- The front half of a small humanoid's torso skin. It covers the frame and computer and leaves the battery bay open.
- Datum: midway between the hip axes; x sideways, y backward, z up.
- Frame: a plate with its front face at y = -41 and M3 threads at x ±60, z 178 and x ±63, z 50.
- Rear shell: meets this one at y = -14. Its screws come forward at x ±71, z 198; its tongues lie at x ±85.5, z 109.
- Shoulder hubs, 79 mm across, turn about y = -14, z = 161 from x = ±78 outward.
- The battery, 76 mm wide, slides out forward between z = 44 and 112. Its pull loop, 18 mm wide, reaches up to z = 128.4 and comes out with it. The bay's box begins at y = -86.
- The neck, a 25 mm post about y = -28, passes through the top. Its opening reaches 28 mm either side of the middle and forward to y = -54.
- Must come off with a screwdriver. 40 a year.

A double-curved shell about 184 mm wide and 188 high would need a large mould, which 40 a year don't justify. It is printed in PA12 powder with 1.6 mm walls and painted.

Four M3 screws hold it to the frame. They sit at the bottom of deep wells on 3 mm seats, so the skin can stand far in front of the plate while the screws stay short. The rear shell's screws bite at the top, and two small screws grip its tongues below the shoulders, where the seam would otherwise be free.

Half-round openings of 82 mm diameter leave the hubs 1.5 mm all round. The bay's arch is wide below and narrows to a top at z = 129 with 21 mm corners, passing the battery's upper corners by about 1 mm and its pull loop by 0.6 mm. Its lip is rounded by 2.5 mm from about z = 54 up, as hands reach in there. The lowest 12 mm on each side are drawn square and must be eased with a file before painting.

CAD program (FreeCAD, mm):

```python
"""Front shell."""

import math
import FreeCAD as App
import Part
from FreeCAD import Vector

SHOULDER_Z = 161            # above the hip axes
SPINE_Y = -14               # plane of the shoulder pitch axes
WALL = 1.6                  # printed covers
TORSO = [(42, 72, -96, 60, (3.2, 2.7)), (56, 83, -107, 66, (3.1, 2.7)), (84, 90, -119, 70, (3, 2.6)), (122, 93, -124, 72, (3, 2.5)),
         (160, 92, -118, 70, (3, 2.4)), (186, 87, -104, 63, (2.8, 2.25)), (207, 72, -81, 49, (2.5, 2.1)), (223, 50, -60, 30, (2.3, 2)),
         (231, 26, -48, 6, (2, 2))]
CHEST = [(-84, 36), (-99, 56), (-112, 84), (-117, 122), (-111, 160), (-97, 186), (-76, 207), (-61, 224)]     # the flat band down the front: y, z
TORSO_MID = -20                                 # its widest line
HUB_FLAT_X, HUB_HOLE = 87, 82                   # flat and opening round each shoulder hub
HUB_NOTCH = (30, 48.5, 4)                       # in that opening's rim: angle above the front, reach from the axis, width
ARCH = (50, 37, 129, 21)                        # half width below and above, height, corner radius
ARCH_BLEND = 2.5                                # round its lip
NECK_HOLE = (28, -54, 20)                       # half width, front, back
HUB = (77.8, 100, 39.5, 36)                     # hub cover: from and to x, radius at each
PLATE = 3
HOUSING_D = 48
FLOOR_Z = 39
FRAME_Y = HOUSING_D / 2
TOP_Z = 211
SHELL_SCREWS = [(60, 178), (63, 50)]
SHELL_TIE = (71, 198)
SHELL_LAP = (85.5, SPINE_Y - 5, 109)            # under each shoulder, the front shell is screwed to a tongue of the rear one
BAY_FRONT = -86

X, Y, Z = Vector(1, 0, 0), Vector(0, 1, 0), Vector(0, 0, 1)
BOTH = (1, -1)
FAR = 400


def spline(points, start, end):
    """A smooth cubic through points at parameters 0, 1, 2..., with these tangents at its ends."""
    last = len(points) - 1
    ways = [start, *((b - a) * 0.5 for a, b in zip(points, points[2:])), end]
    for _ in range(40):
        for k in range(1, last):
            ways[k] = ((points[k + 1] - points[k - 1]) * 3 - ways[k - 1] - ways[k + 1]) * 0.25
    poles = [points[0], points[0] + start * (1 / 3)]
    for k in range(1, last):
        poles.append(points[k] * 2 - points[k + 1] + (ways[k] * 2 + ways[k + 1]) * (1 / 3))
    poles += [points[-1] - end * (1 / 3), points[-1]]
    curve = Part.BSplineCurve()
    curve.buildFromPolesMultsKnots(poles, [4] + [1] * (last - 1) + [4], [float(k) for k in range(last + 1)], False, 3)
    return curve.toShape()


def section(z, x0, x1, y0, y1, n, mid):
    """The outline across Z at z: x0 to x1 wide at depth mid, y0 to y1 deep. n: 2 an ellipse, 3 full, 6 nearly square; (behind, before) mid."""
    x, half, edges = (x0 + x1) / 2, (x1 - x0) / 2, []
    for high, power in zip((y1 - mid, y0 - mid), n):
        turns = [k * math.pi / 400 for k in range(401)]
        rise = [abs(math.sin(t)) ** (2 / power) if 0 < k < 400 else 0 for k, t in enumerate(turns)]
        fine = [Vector(x + half * math.copysign(abs(math.cos(t)) ** (2 / power), math.cos(t)), mid + high * r, z) for t, r in zip(turns, rise)]
        run = [0]
        for a, b in zip(fine, fine[1:]):
            run.append(run[-1] + (b - a).Length)
        points, i = [fine[0]], 0
        for k in range(1, 12):
            s = run[-1] * k / 12
            while run[i + 1] <= s:
                i += 1
            points.append(fine[i] + (fine[i + 1] - fine[i]) * ((s - run[i]) / (run[i + 1] - run[i])))
        points.append(fine[-1])
        way = math.copysign(run[-1] / 12, high)
        edges.append(spline(points, Vector(0, way, 0), Vector(0, -way, 0)))
    return Part.Wire(edges)


def even(rows):
    """Rows at even steps, on curves that pass through the given ones and never overshoot them: a loft through uneven sections bulges."""
    flat = [(*r[:5], *r[5], r[6]) for r in rows]
    steps = [math.hypot(b[0] - a[0], max(abs(v - u) for u, v in zip(a[1:5], b[1:5]))) for a, b in zip(flat, flat[1:])]
    rates = [[(v - u) / h for u, v in zip(a, b)] for a, b, h in zip(flat, flat[1:], steps)]
    slopes = [rates[0], *([2 * p * q / (p + q) if p * q > 0 else 0 for p, q in zip(a, b)] for a, b in zip(rates, rates[1:])), rates[-1]]
    out, count = [], min(max(round(sum(steps) / 15), 20), 40)
    for i in range(count):
        s, k = i * sum(steps) / (count - 1), 0
        while k < len(steps) - 1 and s > steps[k]:
            s, k = s - steps[k], k + 1
        t, h = s / steps[k], steps[k]
        r = [(1 + 2 * t) * (1 - t) ** 2 * a + t * (1 - t) ** 2 * h * p + t * t * (3 - 2 * t) * b + t * t * (t - 1) * h * q
             for a, b, p, q in zip(flat[k], flat[k + 1], slopes[k], slopes[k + 1])]
        out.append((*r[:5], (r[5], r[6]), r[7]))
    return out


def block(x0, x1, y0, y1, z0, z1):
    (x0, x1), (y0, y1), (z0, z1) = sorted((x0, x1)), sorted((y0, y1)), sorted((z0, z1))
    return Part.makeBox(x1 - x0, y1 - y0, z1 - z0, Vector(x0, y0, z0))


def rod(at, way, d, length):
    return Part.makeCylinder(d / 2, length, at, way)


def outline(*corners):
    """A face through corners (u, v) or (u, v, radius)."""
    points, edges, ends = [Vector(c[0], c[1], 0) for c in corners], [], []
    for k, (p, c) in enumerate(zip(points, corners)):
        if len(c) < 3 or not c[2]:
            ends.append((p, None, p))
            continue
        a, b = (points[k - 1] - p).normalize(), (points[(k + 1) % len(points)] - p).normalize()
        half = math.acos(a.dot(b)) / 2
        run = c[2] / math.tan(half)
        ends.append((p + a * run, p + (a + b).normalize() * (c[2] / math.sin(half) - c[2]), p + b * run))
    for (start, middle, end), following in zip(ends, ends[1:] + ends[:1]):
        if middle is not None:
            edges.append(Part.Arc(start, middle, end).toShape())
        if (following[0] - end).Length > 1e-6:
            edges.append(Part.makeLine(end, following[0]))
    return Part.Face(Part.Wire(edges))


def symmetric(*half):
    """The outline whose right half has these corners, from below upward."""
    return outline(*half, *[(-c[0], *c[1:]) for c in reversed(half) if c[0]])


def oblong(u0, u1, v0, v1, r=0):
    return outline((u0, v0, r), (u1, v0, r), (u1, v1, r), (u0, v1, r))


def prism(face, axis, a, b):
    """The face drawn out from a to b along an axis; its (u, v) are (y, z), (x, z) or (x, y)."""
    turn, way = {"x": (App.Rotation(Vector(1, 1, 1), 120), X), "y": (App.Rotation(X, 90), Y), "z": (App.Rotation(), Z)}[axis]
    return face.transformed(App.Placement(way * a, turn).toMatrix()).extrude(way * (b - a))


CLEARANCE = {2.2: 2.5, 3: 3.4}
HEAD_ROOM = {2.2: 5, 3: 6.2}


def seats(m, points, along, depth, recess):
    """Clearance holes for a screw, from the face on which its head bears."""
    holes = []
    for p in points:
        holes += [rod(p, along, CLEARANCE[m], depth), rod(p - along * recess, along, HEAD_ROOM[m], recess)]
    return holes


def pilots(points, along, depth=7):
    """For 2.2 mm thread-forming screws in nylon."""
    r, holes = 0.9, []
    for p in points:
        holes.append(rod(p, along, 2 * r, depth).fuse(Part.makeCone(r, 0, 0.6 * r, p + along * depth, along)))
    return holes


def torso_skin(wall=0.0):
    """The smooth torso; with a wall, the room inside, which runs past both open ends."""
    rows = [(z, -w, w, front, back, n, TORSO_MID) for z, w, front, back, n in TORSO]
    if wall:
        room = []
        for k, r in enumerate(rows):
            a, b = rows[max(k - 1, 0)], rows[min(k + 1, len(rows) - 1)]
            sides = [r[i] + wall * math.hypot(1, (b[i] - a[i]) / (b[0] - a[0])) * (1 if i % 2 else -1) for i in range(1, 5)]
            room.append((r[0], *sides, *r[5:]))
        room[0] = (room[0][0] - 1, *room[0][1:])
        room[-1] = (room[-1][0] + 1, *room[-1][1:])
        rows = room
    return Part.makeLoft([section(*r) for r in even(rows)], True, False, False, 8)


def chest(wall):
    """All that lies before the chest's flat band."""
    line = [Vector(y + wall, z - wall * (z - 120) / 100, 0) for y, z in CHEST]
    corners = [line[-1], Vector(-FAR, line[-1].y, 0), Vector(-FAR, line[0].y, 0), line[0]]
    band = Part.BSplineCurve()
    band.interpolate(line)
    edges = [band.toShape(), *(Part.makeLine(a, b) for a, b in zip(corners, corners[1:]))]
    return prism(Part.Face(Part.Wire(edges)), "x", -FAR, FAR)


def dish(i, wall):
    return Part.makeCone(45, 80, 12, Vector(i * (HUB_FLAT_X - wall), SPINE_Y, SHOULDER_Z), X * i)


def arch(grow):
    return symmetric((ARCH[0] + grow, FLOOR_Z - 5), [v + grow for v in ARCH[1:]])


def torso_shell():
    """The front half: screwed through deep wells to its frame plate, and to the other half above and below the shoulders."""
    face, (tie_x, tie_z), (lap_x, lap_y, lap_z) = SPINE_Y - (FRAME_Y + PLATE), SHELL_TIE, SHELL_LAP
    wells = [Vector(i * x, face, z) for x, z in SHELL_SCREWS for i in BOTH]
    inside = [rod(w, Y * -1, 9.4, 100) for w in wells] + [dish(i, WALL) for i in BOTH] + [block(-FAR, FAR, -FAR, FAR, TORSO[-2][0] + 1, FAR)]
    inside += [prism(oblong(*sorted((i * (tie_x - 4), i * 100)), tie_z - 4, tie_z + 4, 3.9), "y", SPINE_Y + 1, SPINE_Y - 60) for i in BOTH]
    inside += [block(i * lap_x, i * FAR, SPINE_Y + 1, SPINE_Y - 10, lap_z - 4, lap_z + 4) for i in BOTH]
    inside += [chest(WALL), prism(arch(WALL), "y", -FAR, BAY_FRONT - 1)]

    p = torso_skin().common(block(-FAR, FAR, SPINE_Y, -FAR, 0, FAR))
    p = p.cut(torso_skin(WALL).cut(inside))
    p = p.cut([dish(i, 0) for i in BOTH])
    p = p.cut([rod(Vector(i * (HUB[0] - 2), SPINE_Y, SHOULDER_Z), X * i, HUB_HOLE, 40) for i in BOTH])
    p = p.cut(prism(oblong(-NECK_HOLE[0], *NECK_HOLE, 24), "z", TOP_Z, FAR))
    angle, reach, wide = HUB_NOTCH
    notch = oblong(-reach, 0, -wide / 2, wide / 2, wide / 2).rotated(Vector(), Z, -angle).translated(Vector(SPINE_Y, SHOULDER_Z, 0))
    p = p.cut([prism(notch, "x", i * (HUB[0] - 2), i * FAR) for i in BOTH])
    p = p.cut(chest(0))
    p = p.cut(prism(arch(0), "y", -FAR, -60)).removeSplitter()

    rim, lip = arch(0).OuterWire, []
    for e in p.Edges:
        if isinstance(e.Curve, Part.BSplineCurve):
            c = e.valueAt((e.FirstParameter + e.LastParameter) / 2)
            if c.y < BAY_FRONT - 15 and rim.distToShape(Part.Vertex(c.x, c.z, 0))[0] < 0.01:
                lip.append(e)
    p = p.makeFillet(ARCH_BLEND, lip)

    holes = seats(3, [w - Y * 3 for w in wells], Y, 3, recess=100)
    for i in BOTH:
        holes += seats(2.2, [Vector(i * (lap_x + WALL), lap_y, lap_z)], X * -i, WALL, recess=6)
    holes += pilots([Vector(i * tie_x, SPINE_Y, tie_z) for i in BOTH], Y * -1)
    return p.cut(holes).removeSplitter()


result = torso_shell()
Part.show(result)
```
